This part holds a bench pump's removable head in line with its motor, under a downward hand push of 51 N (estimate) 14 mm ahead of the head's seat; 3,000 are needed a year. From the shaft axis and that seat, the head has M4 screws at (±31.75, −12.7) and peg holes, 4.2 mm wide and deep, at (±18.5, 0), while the 3 mm motor wall stands 30 mm behind, with 3.6 mm holes at (±31.75, −12.7) and (±31.75, 28.3) and a 38.25 mm hole whose rear 1.6 mm the motor's pilot fills. A 24 mm coupler turns between 3.2 and 27.2 mm behind the seat, its set screws to be reached at 20.2 mm, and the case wall, 6 to 9 mm behind, has an opening of 80.5 x 59.5 mm, centred 7.3 mm above the axis, which a foam ring squeezed to 2 mm must seal from inside.

The hole that centres the motor can centre the head too. Four fingers, 38.1 mm across, therefore reach 1.2 mm into the 1.4 mm that the motor's pilot leaves free. Gaps of about 16 mm between them let a key through to the set screws.

Four hollow legs stand on the motor wall. The push gives 51 x 43.75 / 41 = 54 N on the upper pair, or 27 N a leg.

Moulding puts fingers, legs and the two 4 mm pegs in one piece, so their alignment comes from the mould. PBT-GF30 is stiff and takes up little water. The plate is 3 mm thick, and the bosses under the pegs are cored from behind.

The plate stands in the case opening, and bosses rise 6.5 mm from it to the head's seat. They have holes for five M4 brass inserts, of which the lower two take the head's screws. The 29 mm bore clears the coupler by 2.5 mm. A flange 11 mm behind the seat leaves the foam its 2 mm.

The model, in CadQuery:

```python
"""Head bracket. Its face z = 0 takes heads with two M4 at 63.5 and pegs at 37."""

import math
import cadquery as cq

DRAFT, RIB = 0.7, 2.5
PILOT = 2.4  # for 2.9 thread-forming screws


def pair(x, *rest):
    return [(-x, *rest), (x, *rest)]


def slope(angle):
    return math.tan(math.radians(angle))


WALL = 3
BAY_Y = 6
CHASSIS_T = 3
MOTOR_Y = 33
MOTOR_PILOT = 38.1
MOUNTS = pair(31.75, -12.7)
BRACKET_LEGS, TOP_MOUNT = MOUNTS + [(x, 28.3) for x, v in MOUNTS], (0, 21.5)
PEGS, PEG_D = pair(18.5, 0), 4
BRACKET_W, BRACKET_H, BRACKET_V, BRACKET_Y, BRACKET_T = 78.5, 57.5, 7.3, 6.5, 3
BRACKET_PILOT_L, SPIGOT_L, COLLAR_R, COLLAR_BORE = 12, 1.2, 18, 29
GASKET_W = 6
FLANGE_Y = BAY_Y + WALL + 2
BRACKET_SKIRT = FLANGE_Y + RIB
INSERT_D = 5


def cones(places, z, bottom_r, top_r, height):
    cone = cq.Solid.makeCone(bottom_r, top_r, height)
    return (
        cq.Workplane("XY", origin=(0, 0, z))
        .pushPoints(places)
        .eachpoint(lambda loc: cone.moved(loc), True)
    )


def bracket_outline(grow=0):
    return (
        cq.Sketch()
        .rect(BRACKET_W + 2 * grow, BRACKET_H + 2 * grow)
        .vertices()
        .fillet(4 + grow)
    )


def finger_outline(z, grow=0):
    outer, inner, side = MOTOR_PILOT / 2 + grow, MOTOR_PILOT / 2 - RIB - grow, 8 - grow
    outer_end, inner_end = math.sqrt(outer**2 - side**2), math.sqrt(inner**2 - side**2)
    mid = math.sqrt(0.5)
    return (
        cq.Workplane("XY", origin=(0, 0, z))
        .moveTo(outer_end, side)
        .threePointArc((outer * mid, outer * mid), (side, outer_end))
        .lineTo(side, inner_end)
        .threePointArc((inner * mid, inner * mid), (inner_end, side))
        .close()
        .val()
    )


back, skirt, plate = CHASSIS_T - MOTOR_Y, -BRACKET_SKIRT, -BRACKET_Y - BRACKET_T
finger_l = plate - back + SPIGOT_L


def tier(grow, top):
    return (
        cq.Workplane("XY", origin=(0, BRACKET_V, skirt))
        .placeSketch(bracket_outline(grow))
        .extrude(top - skirt, taper=DRAFT)
    )


bracket = tier(GASKET_W, -FLANGE_Y).union(tier(0, -BRACKET_Y)).cut(tier(-RIB, plate))

# four springy fingers enter the motor's pilot hole; a key reaches the set screws between them
finger = cq.Workplane(
    obj=cq.Solid.makeLoft(
        [finger_outline(plate - finger_l), finger_outline(plate, finger_l * slope(DRAFT))]
    )
)
finger = finger.edges("<Z").sort(lambda e: e.Length())[-1].chamfer(0.5)
for angle in (0, 90, 180, 270):
    bracket = bracket.union(finger.rotate((0, 0, 0), (0, 0, 1), angle))

bracket = bracket.union(cones(BRACKET_LEGS, back, 3.3, 3.6, plate - back))
# the YX plane faces down, with its first coordinate along y
ties = (
    cq.Workplane("YX", origin=(0, 0, plate))
    .pushPoints([(v, x + math.copysign(4.3, x)) for x, v in BRACKET_LEGS])
    .rect(2, 3.6)
    .extrude(plate - skirt - 1, taper=DRAFT)
)
bracket = bracket.union(ties)

collar = (
    cq.Sketch()
    .circle(COLLAR_R)
    .push([TOP_MOUNT])
    .circle(12 / 2)
    .push(PEGS)
    .circle(9 / 2)
    .reset()
    .clean()
    .vertices()
    .filter(lambda p: abs(p.Center().Length - COLLAR_R) < 1e-3)
    .fillet(1.5)
    .reset()
)
bosses = cq.Workplane("XY", origin=(0, 0, -BRACKET_Y))
bracket = bracket.union(bosses.placeSketch(collar).extrude(BRACKET_Y, taper=1))
bracket = bracket.union(
    cq.Workplane("XY", origin=(0, 0, -BRACKET_Y))
    .pushPoints(BRACKET_LEGS)
    .circle(11 / 2)
    .extrude(BRACKET_Y, taper=1)
)

bracket = (
    bracket.union(cones(PEGS, 0, PEG_D / 2, PEG_D / 2 - 0.15, 3.5))
    .union(cones([TOP_MOUNT], plate - 2, 3.8, 4, 2))  # shuts this insert's hole
    .cut(cones([(0, 0)], plate, COLLAR_BORE / 2, COLLAR_BORE / 2 + 0.2, -plate))
    .cut(
        cq.Workplane("XY", origin=(0, 0, plate))
        .pushPoints(PEGS)
        .circle(1.75)
        .extrude(-plate - RIB)
    )
    .cut(
        cones(
            BRACKET_LEGS + [TOP_MOUNT],
            plate,
            INSERT_D / 2 + plate * slope(0.55),
            INSERT_D / 2,
            -plate,
        )
    )
    .cut(cones(BRACKET_LEGS, back + BRACKET_PILOT_L, 1.7, 1.9, plate - back - BRACKET_PILOT_L))
    .cut(cones(BRACKET_LEGS, back, PILOT / 2 + 0.06, PILOT / 2 - 0.06, BRACKET_PILOT_L))
)

result = bracket
```
